When a vacuum manifold is opened, its lid is set down on the bench with twelve drip outlets still hanging under it. Four legs, one at each corner, keep the outlets off the bench. Design the leg.

- The lid's underside is the datum. Each corner has a blind M8 hole, tapped 18 mm deep, with a 9 mm countersink.
- The outlets end 9.5 mm below the datum. They stay 40 mm clear of the bench, also with needles that reach up to 9 mm further.
- With the lid on the tank, the legs hang outside the glass, whose corner passes 9.4 mm from the leg's axis. A tray lies 146 mm below the datum.
- Dragging the lid over the bench can push one foot sideways with 30 N.
- Splashes of methanol, acetonitrile and hexane; wiped with ethanol.
- 2,000 a year.

The length comes from the outlets: 9.5 mm of outlet, 40 mm of clearance and 9 mm of needle make 58.5 mm, so the leg is 59 mm long. It is turned from PP rod, with its M8 stud in one piece, so the fitter only screws it in.

The stud is 16 mm long in a hole tapped 18 mm deep, so the shoulder lands before the stud reaches the end of the thread. That shoulder matters. The leg is 12 mm thick and bears on the lid outside the 9 mm countersink. With the leg tight, a 30 N push at the foot tilts it about the shoulder's edge and pulls the stud with 30 x 57/6 = 285 N, or about 9 MPa in the 6.2 mm thread relief. Without a shoulder the relief would take all the bending, 30 x 57/23.4 mm³ = 73 MPa, and PP would yield.

At 12 mm the leg also passes the glass with 3.4 mm to spare. The foot's edge is rounded by 2 mm, so that it slides over the bench.

The part in build123d (millimetres):

```python
"""Leg."""

from build123d import *

M8 = (8, 1.25)
RELIEF_W = 2.5
LEG_D, LEG_L, LEG_END_R = 12, 59, 2
LID_STUD = 16
DOWN = (Align.CENTER, Align.CENTER, Align.MAX)


def revolved(outline):
    """A round feature about z, from an outline of (diameter, z) points."""
    with BuildPart() as feature:
        with BuildSketch(Plane.XZ):
            Polygon((0, outline[0][1]), *[(d / 2, z) for d, z in outline], (0, outline[-1][1]), align=None)
        revolve(axis=Axis.Z)
    return feature.part


def root(size):
    """The diameter of a thread's relief and of its chamfered start."""
    return round(size[0] - 1.4 * size[1], 1)


def stud(size, end, shoulder=0):
    """Outline of a turned thread that stands on a shoulder, with relief and chamfer."""
    d, under, start = size[0], root(size), shoulder + RELIEF_W
    return [(under, shoulder), (under, start), (d, start), (d, end - (d - under) / 2), (under, end)]


with BuildPart() as leg:
    Cylinder(LEG_D / 2, LEG_L, align=DOWN)
    fillet(leg.edges().sort_by(Axis.Z)[0], LEG_END_R)
    add(revolved(stud(M8, LID_STUD)))

result = leg.part
```
